A microtome's crankshaft turns by hand in two 6004 bearings (42 mm outside, 12 mm wide), each held by one of these supports, 400 a year. The shaft's axis lies 60 mm above a steel base plate, through which two M8 screws come up 32 mm to each side of the axis; between the bearings the shaft is 25 mm thick and its shoulders press them outward. One support also carries an M8 x 1 sensor at axis height, 38 mm behind the axis, and a belt idler's arm on two M6 screws 35 mm in front of it, 7 and 23 mm above. A 50 N cut puts about 65 N on the nearer bearing, besides the shaft's weight and the belt's pull.

One part serves both ends if it is turned round, so I put the sensor and idler holes in all of them and leave them empty on one side. It is a 6061 block, 96 mm wide, 90 mm high and 20 mm thick, milled and anodised. The loads are light; the thickness is for the bearing and the M8 threads in its foot.

The seat is bored 42.02 mm and 12 mm deep, so the bearing slips in and is bonded. Behind it the bore narrows to 36 mm. That leaves a 3 mm shoulder all round, 8 mm thick, for the shaft to push the bearing against. With the seats facing each other, the two supports trap the shaft endways. The seat is masked from the anodising to keep its size.

The foot screws have 18 mm of thread, 32 mm out to each side, which steadies the block across the shaft. Along the shaft it has only its 20 mm thick foot. The cut, the belt and the shaft's weight all pull across, so that foot has only the outward press of the shaft's shoulders to hold. With just 5 kN in each screw, 10 mm from the foot's edge, it would take 2 x 5000 x 10 / 60 = about 1700 N at the axis to tip the block, so it is enough.

The model, in OpenSCAD:

```openscad
// Pedestal. The origin is on the shaft's axis, at the seat's open face;
// x points up, z outward along the shaft and, where the sensor is fitted, y to the front.

$fn = 96;
eps = 0.01;

// M8 thread
PITCH = 1.25;
CORE = 6.8;

DECK = 700;
CRANK_Y = 356;
CRANK_Z = 775;
BASE_T = 15;
SHAFT_SEAT = 42.02;
IDLER_Y = 321;
ARM_ZS = [782, 798];
BASE_Z = DECK + BASE_T;
PEDESTAL_T = 20;
SENSOR_Y = 38;
PEDESTAL_FEET = [-32, 32];

module block(xs, ys, zs, r) {
    translate([xs[0], ys[0], zs[0]])
        linear_extrude(zs[1] - zs[0])
            offset(r) offset(delta = -r)
                square([xs[1] - xs[0], ys[1] - ys[0]]);
}

// Blind hole up from z = 0
module hole(d, depth) {
    translate([0, 0, -eps])
        cylinder(d = d, h = depth + eps);
}

module through(d) {
    hole(d, PEDESTAL_T + eps);
}

// Blind thread, with the drill three pitches deeper.
module tapped(d, depth) {
    hole(CORE, depth + 3 * PITCH);
    hole(d, depth);
}

difference() {
    block([BASE_Z - CRANK_Z, 30], [-48, 48], [0, PEDESTAL_T], 2);
    hole(SHAFT_SEAT, 12);
    through(36);
    translate([0, -SENSOR_Y, 0])
        through(8);
    for (z = ARM_ZS)
        translate([z - CRANK_Z, CRANK_Y - IDLER_Y, 0])
            through(6);
    for (y = PEDESTAL_FEET)
        translate([BASE_Z - CRANK_Z, y, PEDESTAL_T / 2])
            rotate([0, 90, 0])
                tapped(8, 18);
}
```
